To keep water from condensing under the seals of two microplates, the lid of a shaker needs a warm surface above them, slightly hotter than the samples at up to 60 °C. A frame in the lid offers an opening of 210.6 x 136.6 mm with a ledge 24.4 mm above the floor on which the plates stand, and level with the ledge are four M3 inserts, 98 mm to each side and 59 mm to the front and rear of the opening's middle. The plates are up to 20 mm high; from the opening's middle the wells reach 90 mm to each side, 60 mm to the rear and 48 mm to the front, while a 40 W adhesive foil heater of 186 x 112 mm, a temperature sensor in an M2 ring lug at the middle and a bonded cut-out go on the upper side. The lid's hinge is 109 mm behind the middle and weight there costs opening force, the lower side is wiped with 70% ethanol, and we build 1,500 instruments a year.

The foil heater ends 56 mm behind the middle, but the wells reach 60 mm. The surface must therefore spread heat sideways, which aluminium does well. I cut it by laser from 5052 sheet and anodise it black, because bare aluminium radiates little heat toward the seals.

At 210 x 136 mm it fills the frame with 0.3 mm of play all round. A thickness of 2 mm leaves 2.4 mm of air above the tallest plate. It weighs 21 x 13.6 x 0.2 x 2.7 = 154 g, which puts 0.154 x 9.81 x 0.109 = 0.16 N·m on the hinge, and 3 mm would add half as much again. Warming it from 20 to 60 °C takes 0.154 x 900 x 40 = 5.5 kJ, or a little over two minutes at 40 W before losses.

The four corner holes are countersunk from below, so no screw head hangs over the plates or catches the cloth. An M2 thread in the middle clamps the sensor's lug straight on the metal. The thread runs right through, and an M2 x 3 screw in the 0.8 mm lug would stand 3 - 0.8 - 2 = 0.2 mm out of the lower side, where it would catch the cloth. I therefore put two 0.3 mm washers under its head; they keep the tip 0.4 mm inside and leave 1.6 mm of thread in use.

CAD program (CadQuery, mm):

```python
"""Lid plate."""

import cadquery as cq

LID_PLATE = (210, 136, 2)
LID_PLATE_Y = -6
LID_SCREWS = [(x, LID_PLATE_Y + y) for x in (-98, 98) for y in (-59, 59)]

plate = (
    cq.Workplane("XY")
    .box(*LID_PLATE, centered=(True, True, False))
    .edges("|Z")
    .fillet(1)
    .faces(">Z")
    .workplane(origin=(0, 0, 0))
    .hole(2)  # M2, for the sensor's screw; two 0.3 mm washers under its head keep the tip inside
    .faces("<Z")
    .workplane(origin=(0, 0, 0))
    .pushPoints([(x, y - LID_PLATE_Y) for x, y in LID_SCREWS])
    .cskHole(3.4, 6, 90)
)

result = plate
```
